- Holds the fixed end of a ball screw above a base; 300 a year, indoors.
- Datums: the foot, the screw's centreline, and the face toward the drive (x 0).
- Screw axis: 40 above the foot.
- Bearings: two, 10 x 26 x 8, back to back, from x 9 to 25. Their inner rings are 15 across and must turn free.
- A retainer presses the outer rings from the far side, with M3 screws 10.5 across and 12.5 up and down from the axis.
- Lock nut: 16 across, from x -4 to 4. Its set screw is reached from above at x 1.5.
- Base: M4 threads at x 4 and 13.5, 17 each side; 3 mm pins at x 18.5, 11 each side, within 0.015.
- A cover strip rests 58 above the foot, with M4 screws at x 6, 9 each side.
- Room: a channel 50 wide, x -3 to 25.
- Overrun: 4 kN toward the drive, at the axis.

The bearing seat must stay true to the foot and pins, so the block is milled from 6061-T6 bar in one piece.

The seat is 14 mm deep for a 16 mm pair. The last 2 mm of outer ring stands out, for the retainer to centre on and clamp. Behind the seat a 21 mm bore supports the outer rings, leaves the 15 mm inner rings free and lets the lock nut in.

Four long screws run the full height through the ears. Their heads sit 49 mm above the foot, well under the strip. In an overrun the block tips about its drive edge. The pair at 13.5 mm then takes 4,000 x 40 x 13.5 / (2 x (4² + 13.5²)) = 5.4 kN each. Class 8.8 yields at 5.6 kN, which leaves almost nothing, so the screws are class 10.9, which yields at 8.2 kN.

A 26 mm crown carries the strip. An 8 mm notch in it opens the way to the lock nut's set screw. A 22 x 14 mm window under the bearings takes out weight.

The part in build123d (millimetres):

```python
"""Drive block. x 0 is the face toward the drive; z 0 lies 8 below the foot, so the screw's axis is at z 48.

SHOULDER_X, FIXED_X and STRIP_SCREW_XS count from the base's end, DRIVE_BLOCK_X before that face.
"""

from build123d import *

TAP_DRILL = {3: 2.5, 4: 3.3, 5: 4.2, 6: 5, 8: 7}
CLEAR = {3: 3.4, 4: 4.5}
UNDER_TAP = 1.5  # drilled on past a blind thread
LEAD_IN = 0.5  # chamfer at the mouth of the bearing seat
FLOOR_Z = 8
AXIS_Z = 48
STRIP_Z = 66
SHOULDER_X = 28
FIXED_OD, FIXED_W = 26, 8
FIXED_X = SHOULDER_X - 2 * FIXED_W
BLOCK_W, CROWN_W, EAR_Z = 42, 26, 62
BLOCK_SCREW_Y, BLOCK_SEAT_Z = 17, 57
DOWEL_D = 3
DOWEL_Y = 11
DOWEL_DEEP = 5
DRIVE_BLOCK_X, DRIVE_BLOCK_L = 3, 23
DRIVE_BLOCK_SCREW_XS, DRIVE_DOWEL_X = (4, 13.5), 18.5
EAR_POCKET_XS, EAR_POCKET_R = (16, 20), 3.5  # its slanted end, at the crown and at the side
NOTCH_L, NOTCH_W, NOTCH_R = 3.5, 8, 2.5  # a way to the lock nut's set screw
ABUTMENT_D = 21  # leaves the inner rings free
BLOCK_WINDOW_W, BLOCK_WINDOW_H, BLOCK_WINDOW_R, BLOCK_WINDOW_Z = 22, 14, 5.5, 23  # lightens the drive block
RETAINER_SCREWS = [(i * 10.5, j * 12.5) for i in (-1, 1) for j in (-1, 1)]
RETAINER_THREAD = 6
STRIP_SCREW_XS, STRIP_SCREW_Y, STRIP_THREAD = (9, 330), 9, 7.5
UP = (Align.CENTER, Align.CENTER, Align.MIN)
DOWN = (Align.CENTER, Align.CENTER, Align.MAX)
TO_PX = Rot(0, 90, 0)
TO_NZ = Rot(180, 0, 0)


def drilled(d, depth):
    """A hole down from each of the current locations."""
    Cylinder(d / 2, depth, align=DOWN, mode=Mode.SUBTRACT)


def tapped(d, depth, blind=True):
    drilled(d, depth)
    if blind:
        drilled(TAP_DRILL[d], depth + UNDER_TAP)


def bored(d, depth):
    """A seat with a lead-in at its mouth."""
    drilled(d, depth)
    Cone(d / 2 - LEAD_IN, d / 2 + LEAD_IN, 2 * LEAD_IN, align=DOWN, mode=Mode.SUBTRACT)


def reamed(d, depth):
    drilled(d, depth)
    drilled(d - 0.2, depth + 1)


def across(x, spots, way=TO_PX):
    """Places on a face square to x, from (y, z)."""
    return [Pos(x, y, z) * way for y, z in spots]


def block_blank(length):
    """A bearing block's outside: two ears, and a crown that carries the top strip."""
    with BuildPart() as blank:
        with Locations((length / 2, 0, FLOOR_Z)):
            Box(length, BLOCK_W, EAR_Z - FLOOR_Z, align=UP)
            Box(length, CROWN_W, STRIP_Z - FLOOR_Z, align=UP)
    return blank.part


def ear_pocket(side):
    """Corners of the pocket for two screw heads; it is open to the end and to the side."""
    near, far = EAR_POCKET_XS
    return [(-BLOCK_W / 4, side * CROWN_W / 2), (near, side * CROWN_W / 2), (2 * far - near, side * (BLOCK_W - CROWN_W / 2)), (-BLOCK_W / 4, side * (BLOCK_W - CROWN_W / 2))]


with BuildPart() as block:
    add(block_blank(DRIVE_BLOCK_L))
    for side in (-1, 1):
        with BuildSketch(Plane.XY.offset(BLOCK_SEAT_Z)) as pocket:
            Polygon(*ear_pocket(side)[::side], align=None)
            fillet(pocket.vertices(), EAR_POCKET_R)
        extrude(amount=STRIP_Z - BLOCK_SEAT_Z, mode=Mode.SUBTRACT)
    with Locations(*across(DRIVE_BLOCK_L, [(0, AXIS_Z)])):
        drilled(ABUTMENT_D, DRIVE_BLOCK_L)
        bored(FIXED_OD, DRIVE_BLOCK_X + DRIVE_BLOCK_L - FIXED_X)
    with BuildSketch(Plane.YZ):
        with Locations((0, BLOCK_WINDOW_Z)):
            RectangleRounded(BLOCK_WINDOW_W, BLOCK_WINDOW_H, BLOCK_WINDOW_R)
    extrude(amount=DRIVE_BLOCK_L, mode=Mode.SUBTRACT)
    with BuildSketch(Plane.XY.offset(AXIS_Z)):
        RectangleRounded(2 * NOTCH_L, NOTCH_W, NOTCH_R)
    extrude(amount=STRIP_Z - AXIS_Z, mode=Mode.SUBTRACT)
    with Locations(*across(DRIVE_BLOCK_L, [(y, AXIS_Z + z) for y, z in RETAINER_SCREWS])):
        tapped(3, RETAINER_THREAD)
    with Locations(*[(x, side * BLOCK_SCREW_Y, BLOCK_SEAT_Z) for x in DRIVE_BLOCK_SCREW_XS for side in (-1, 1)]):
        drilled(CLEAR[4], BLOCK_SEAT_Z - FLOOR_Z)
    with Locations(*[(STRIP_SCREW_XS[0] - DRIVE_BLOCK_X, side * STRIP_SCREW_Y, STRIP_Z) for side in (-1, 1)]):
        tapped(4, STRIP_THREAD)
    with Locations(*[Pos(DRIVE_DOWEL_X, side * DOWEL_Y, FLOOR_Z) * TO_NZ for side in (-1, 1)]):
        reamed(DOWEL_D, DOWEL_DEEP)

result = block.part
```
